This frame holds a robot's beak and cameras on its head plate. Datum: the plate's back, centre; z forward, y up, mm.

1. Plate 90 x 104 x 4, corner radius 8; M3 screws from behind on 72 x 86.
2. Two jaws, 79.5 wide over their bushes, root radius 8, on 4 mm rods 90 long at y = 23 and -37, z = 42. The cameras close the rods' ends.
3. Two upright cameras, 90 x 25 x 25, at x = ±58, fronts at z = 44, in cups with 2 mm floors. M3 screws from behind at y = ±22.5; plugs, 12 x 6.5, at y = 31, the upper end.
4. Brow camera 76 x 15 x 14 at y = 42, front at z = 47; M3 screws from behind at x = ±25.
5. A rear cover screws on at (±52, ±40), z = 13, M3.
6. A screw with an 11 mm head enters from +x at y = -7, z = 17.2.
7. Each rod carries up to 160 N.
8. 100 a year.

So many seats in one small body suit sintered PA12: the frame is one piece, needs no tool, and is dyed black behind the lenses.

It has the plate's outline and runs forward to z = 48. A window of 80.8 x 80 mm lets the jaws in and leaves side walls of 4.6 mm for the rods. Half of 160 N on 4 x 4.6 mm is about 4 MPa. The rod holes are 4.2 mm, so the rods slide in, and the cameras then keep them there.

Wings 4 mm thick, from z = 13 to 17, stand behind the cameras. They take the camera screws, the plug openings and the inserts for the rear cover.

The brow camera sits in a pocket with 0.2 mm of play all round, sunk 1 mm below the frame's front, on a 2 mm floor. Bosses of 10 mm in the corners hold inserts for the plate's screws. A 12 mm square opening in one wall lets the side screw pass; it runs on through the wing on that side and parts it in two, each half held by the wall. Four shallow slots mark the lower front edge.

The model, in build123d:

```python
"""Face frame."""

import math
from collections import namedtuple
from build123d import *

FACE, FACE_R, FACE_Z, HEAD_PLATE_T, FRAME_WALL = (90, 104), 8, 48, 4, 4.6
BEAK_Y = -7
PIVOT_Y = 30
PIVOT_Z = 42
PIVOT_D = 4
JAW_ROOT_R = 8
BAR, BAR_X, BAR_FRONT, BAR_PITCH, BAR_SOCKET = (90, 25, 25), 58, 44, 45, 31  # stereo bar: two M3 and a USB-C socket in its back
BAR_PORT = (15, 9)
BROW = (76, 15, 14)
BROW_Y = 42
BROW_PITCH = 50
RIM_T, RIM_FLOOR, WING_T = 4, 2, 4
WING_Z = BAR_FRONT - BAR[2] - RIM_FLOOR - WING_T
FRAME_SCREWS, COVER_SCREWS = (72, 86), (52, 40)
CRANK_R = 11
CRANK_SHUT = -26
CRANK_T = 4
CRANK_PIN = (8, 8, 5, CRANK_T, (11, 4))
SERVO = (42, 24, 30)
SERVO_BED_T = 6
CRANK_AT = (BEAK_Y - CRANK_R * math.cos(math.radians(CRANK_SHUT)), HEAD_PLATE_T + SERVO_BED_T + SERVO[1] / 2)
CRANK_PIN_AT = (BEAK_Y, CRANK_AT[1] + CRANK_R * math.sin(math.radians(CRANK_SHUT)))
UP = (Align.CENTER, Align.CENTER, Align.MIN)
TO_X = Rot(0, 90, 0)
FROM_X = Rot(0, -90, 0)
FLIP = Rot(180, 0, 0)
CLEAR = {3: 3.4, 4: 4.5, 5: 5.5, 6: 6.6, 8: 9}
TAP_DRILL = {3: 2.5, 4: 3.3, 5: 4.2, 6: 5, 8: 6.8}
PITCH = {3: 0.5, 4: 0.7, 5: 0.8, 6: 1, 8: 1.25, 16: 1}
SUNK_HEAD, DRILL_TIP, TAP_RUN_OUT = 2.24, 0.28, 3  # of the screw's size, of the hole's; in pitches
Holes = namedtuple("Holes", "kind d depth places")


def spots(points, z=0.0, way=Location()):
    return [Pos(x, y, z) * way for x, y in points]


def corners(size, middle=(0, 0)):
    return [(middle[0] + i * size[0] / 2, middle[1] + j * size[1] / 2) for i in (-1, 1) for j in (-1, 1)]


def both_sides(points):
    return [(side * x, y) for x, y in points for side in (1, -1)]


def on(frame, places):
    return [frame * place for place in places]


def point(frame, x=0.0, y=0.0, z=0.0):
    return (frame * Pos(x, y, z)).position


def way(frame, x=0.0, y=0.0, z=1.0):
    return (point(frame, x, y, z) - point(frame)).normalized()


def rod(d, z0, z1, at=((0, 0),), frame=Location(), mode=Mode.ADD):
    with Locations(*on(frame, spots(at, z0))):
        Cylinder(d / 2, z1 - z0, align=UP, mode=mode)


def slab(size, z0, z1, at=((0, 0),), r=0.0, frame=Location(), mode=Mode.ADD):
    with BuildSketch(Plane(frame * Pos(0, 0, z0))) as outline:
        with Locations(*at):
            if 2 * r >= min(size[:2]):
                SlotOverall(max(size[:2]), min(size[:2]), rotation=90 * (size[1] > size[0]))
            elif r:
                RectangleRounded(*size[:2], r)
            else:
                Rectangle(*size[:2])
    extrude(outline.sketch, z1 - z0, dir=way(frame), mode=mode)


def revolved(profile, angle=360):
    return Solid.revolve(Face(Wire.make_polygon([(r, 0, z) for r, z in profile])), angle, Axis.Z)


def drill(*patterns):
    bores = []
    for kind, d, depth, places in patterns:
        r = (CLEAR[d] if kind in ("clear", "sunk") else d) / 2
        wall = [(SUNK_HEAD * d / 2, 0), (r, r - SUNK_HEAD * d / 2), (r, -depth)] if kind == "sunk" else [(r, 0), (r, -depth)]
        if kind == "blind":
            wall += [(TAP_DRILL[d] / 2, -depth), (TAP_DRILL[d] / 2, -depth - TAP_RUN_OUT * PITCH[d])]
        if kind == "dowel":
            wall += [(r - 0.1, -depth), (r - 0.1, -depth - 1)]
        bores += [place * revolved([(0, 0), *wall, (0, wall[-1][1] - DRILL_TIP * d * (kind == "dowel"))]) for place in places]
    add(bores, mode=Mode.SUBTRACT)


WINDOW = (FACE[0] - 2 * FRAME_WALL, 2 * (PIVOT_Y + JAW_ROOT_R + 2))
BROW_BACK = FACE_Z - 1 - BROW[2]
BAR_PLACES = [Pos(side * BAR_X, 0, BAR_FRONT - BAR[2]) * Rot(0, 0, 90) for side in (1, -1)]
JAW_PLACES = [Pos(0, BEAK_Y + side * PIVOT_Y, PIVOT_Z) * Rot(0, 0, turn) for side, turn in ((1, 0), (-1, 180))]
FRAME_INSERTS = spots(corners(FRAME_SCREWS), HEAD_PLATE_T, FLIP)
WING_INSERTS = spots(corners([2 * size for size in COVER_SCREWS]), WING_Z, FLIP)
BAR_SCREWS = [place * Pos(side * BAR_PITCH / 2, 0, -RIM_FLOOR - WING_T) * FLIP for place in BAR_PLACES for side in (-1, 1)]
BROW_SCREWS = spots([(side * BROW_PITCH / 2, BROW_Y) for side in (-1, 1)], BROW_BACK - 2, FLIP)
PIVOT_HOLES = Holes("plain", PIVOT_D + 0.2, FRAME_WALL, [place * turn * Pos(0, 0, FACE[0] / 2) for place in JAW_PLACES for turn in (TO_X, FROM_X)])

with BuildPart() as frame:
    slab(FACE, HEAD_PLATE_T, FACE_Z, r=FACE_R)
    chamfer(frame.edges().group_by(Axis.Z)[-1], 1)
    slab((2 * BAR_X + BAR[1] + 2 * RIM_T - 4, BAR[0] + 2 * RIM_T - 4), WING_Z, WING_Z + WING_T, r=14)  # wings behind the cameras
    slab(WINDOW, HEAD_PLATE_T, FACE_Z, [(0, BEAK_Y)], r=3, mode=Mode.SUBTRACT)
    slab((BROW[0] + 0.4, BROW[1] + 0.4), BROW_BACK, FACE_Z, [(0, BROW_Y)], r=4, mode=Mode.SUBTRACT)
    slab((FRAME_SCREWS[0] - 12, 20), HEAD_PLATE_T, BROW_BACK - 2, [(0, BROW_Y - 2)], r=3, mode=Mode.SUBTRACT)
    slab((14, 8), BROW_BACK - 2, BROW_BACK, [(0, BROW_Y)], r=2, mode=Mode.SUBTRACT)
    rod(10, HEAD_PLATE_T, HEAD_PLATE_T + 10, corners(FRAME_SCREWS))
    slab((6, 2), FACE_Z - 1.5, FACE_Z, [(x, -FACE[1] / 2 + 3) for x in (-22, -12, 12, 22)], r=1, mode=Mode.SUBTRACT)
    slab(BAR_PORT, WING_Z, WING_Z + WING_T, both_sides([(BAR_X, BAR_SOCKET)]), r=BAR_PORT[1] / 2, mode=Mode.SUBTRACT)
    slab((CRANK_PIN[4][0] + 1,) * 2, 0, BAR_X, r=0.5, frame=Pos(WINDOW[0] / 2, *CRANK_PIN_AT) * TO_X, mode=Mode.SUBTRACT)  # the crank pin's way in
    drill(Holes("plain", 4, 7, FRAME_INSERTS), Holes("plain", 4, WING_T, WING_INSERTS), Holes("clear", 3, WING_T, BAR_SCREWS), Holes("clear", 3, 2, BROW_SCREWS), PIVOT_HOLES)

result = frame.part
```
